In a screw-driven leg, this part houses the belt drive between motor and screw and passes on the leg's force. Origin: screw axis at the lower face; x toward the motor, z up the leg, in mm.
- Above: a bearing housing with a 100 spigot and eight M10 threads on 144, at ±25°, ±70°, ±110°, ±150°.
- Below: a foot plate with a 112 spigot, 3.2 high, and six M10 screws on 168, at ±52°, ±90°, ±128°.
- Motor axis at x = 219.6, four M12 on 215 at 45°; between it and the case lies a 12 thick motor plate, and both move 3 outward to tension the belts. The plate that draws them is held to the case's end by two M6 screws, at y = ±70, z = 20.
- Pulleys fill z 3.5 to 51.5, 105 across the belts at the screw, 83 at the motor.
- M12 sensors enter from above at (94, ±26).
- A sheet cover closes it from below.
- Load ±25 kN, 48 in an end-stop hit; every millimetre of height lengthens the leg.
- 216 a year.

The case is both belt guard and part of the leg, so I mill it from aluminium plate rather than build it from sheet. Well and pilot bore are cut in one set-up, which keeps the foot's and the housing's spigots in line.

The pulleys need 51.5 mm, so the room is 52 deep and the roof 12: 64 in all. Round the screw the well is 112 across, which leaves 3.5 mm beside the belts and also locates the foot plate, sideways and on the side away from the motor. Toward the motor the well is open, and the screws' clearance would let the plate sit 0.5 mm off, so it is pushed against the round side before its screws are tightened. The wall there reaches out to 100 mm radius, because the leg's force runs through it. Six M10 screws pass through this wall with their heads sunk 11 mm in the lower face, and two more go through the roof inside the room.

Toward the motor the flanks are 16 mm and the end 14, enough for M6 threads for the cover and tension screws. The motor's four holes are slots with 4 mm of travel each way.

CAD program (CadQuery, mm):

```python
"""Transfer case."""

import math
import cadquery as cq

PITCH = {3: 0.5, 4: 0.7, 5: 0.8, 6: 1, 8: 1.25, 10: 1.5, 12: 1.75, 14: 2, 16: 2, 20: 2.5}
CLEAR = {3: 3.4, 4: 4.5, 5: 5.5, 6: 6.6, 8: 9, 10: 11, 12: 13.5, 14: 15.5, 16: 17.5, 20: 22}


def polar(d, angles):
    return [(d / 2 * math.cos(math.radians(a)), d / 2 * math.sin(math.radians(a))) for a in angles]


def both_sides(points):
    """The points, and their mirror images across x in reverse order: half an outline gives the whole."""
    return list(points) + [(x, -y) for x, y in reversed(points) if y]


CASE_H = 64
CASE_ROOF = 12
CASE_R, CASE_HALF, CASE_WAIST, CASE_END, CASE_CORNER = 100, 110, 110, 330, 8
WELL_R, BAY_HALF, BAY_FROM, BAY_TO, BAY_CORNER = 56, 94, 115, 316, 12  # the room for pulleys and belt
TIE_BOLTS, TIE_SINK = polar(144, (70, 110, 150, -150, -110, -70)), (18, 11)  # M10, sunk in the case, into the housing
FOOT_SCREWS = polar(168, (52, 90, 128, -128, -90, -52))  # M10 through the foot plate into the case
ROOF_BOLTS = polar(144, (25, -25))  # M10 through the case's roof into the housing
CASE_CHAMFER = 1.5
COVER_SCREWS = [(x, z) for x in (135, 300) for z in (14, 46)]  # M6, in each flank
COVER_CORNERS = both_sides([(315, 99)])  # M6, from below
BELT_SWITCHES = both_sides([(94, 26)])
BELT_SWITCH_D = 12
MOTOR_X = 219.6  # the centre distance that this belt gives
SLED_T = 12
SLED_SLIDE = 4
TENSION_SCREWS = [(y, z) for z in (20, CASE_H + SLED_T / 2) for y in (-70, 70)]  # M6: two into the case, two draw the motor plate
MOTOR_BOLTS = polar(215, (45, 135, 225, 315))
MOTOR_PASS = 92  # the hole in the case's roof under the motor
HOUSING_PILOT = 100


def round_ended(points, r, height):
    """A block with a half round of radius r about the origin, and the given half outline from there on."""
    return (
        cq.Workplane("XY")
        .polyline(both_sides([(0, r), *points]))
        .threePointArc((-r, 0), (0, r))
        .close()
        .extrude(height)
    )


def drill(plane, points, d, depth):
    """Cutters for holes that run along the plane's normal, or against it if the depth is negative."""
    return plane.pushPoints(points).circle(d / 2).extrude(depth)


def under_motor(points):
    return [(MOTOR_X + x, y) for x, y in points]


bottom = cq.Workplane("XY")
top = cq.Workplane("XY", origin=(0, 0, CASE_H))
right_flank = cq.Workplane("XZ", origin=(0, -CASE_HALF, 0))
left_flank = cq.Workplane("XZ", origin=(0, CASE_HALF, 0))
case_end = cq.Workplane("YZ", origin=(CASE_END, 0, 0))
flank_depth = CASE_HALF - BAY_HALF + 1

case_room = (
    round_ended([(BAY_FROM, WELL_R), (BAY_FROM, BAY_HALF), (BAY_TO, BAY_HALF)], WELL_R, CASE_H - CASE_ROOF)
    .edges("|Z")
    .filter(lambda e: e.Center().x > BAY_FROM - 1)
    .fillet(BAY_CORNER)
)

case = (
    round_ended([(CASE_WAIST, CASE_HALF), (CASE_END, CASE_HALF)], CASE_R, CASE_H)
    .edges("|Z and >X")
    .fillet(CASE_CORNER)
    .faces("<Z")
    .edges()
    .chamfer(CASE_CHAMFER)
    .cut(case_room)
    .cut(drill(top, [(0, 0)], HOUSING_PILOT, -CASE_ROOF))
    .cut(drill(top, [(MOTOR_X, 0)], MOTOR_PASS, -CASE_ROOF))
    .cut(drill(top, TIE_BOLTS + ROOF_BOLTS, CLEAR[10], -CASE_H))
    .cut(
        top.pushPoints(under_motor(MOTOR_BOLTS))
        .slot2D(2 * SLED_SLIDE + CLEAR[12], CLEAR[12])
        .extrude(-CASE_ROOF)
    )
    .cut(drill(bottom, TIE_BOLTS, *TIE_SINK))
)

# Blind threads, with the drill's hole two pitches deeper.
for points, d, depth in ((FOOT_SCREWS, 10, 25), (COVER_CORNERS, 6, 12)):
    case = case.cut(drill(bottom, points, d, depth))
    case = case.cut(drill(bottom, points, d - PITCH[d], depth + 2 * PITCH[d]))

case = (
    case.cut(drill(top, BELT_SWITCHES, BELT_SWITCH_D, -CASE_ROOF))
    .cut(drill(right_flank, COVER_SCREWS, 6, -flank_depth))
    .cut(drill(left_flank, COVER_SCREWS, 6, flank_depth))
    .cut(drill(case_end, TENSION_SCREWS[:2], 6, BAY_TO - CASE_END))
)

result = case
```
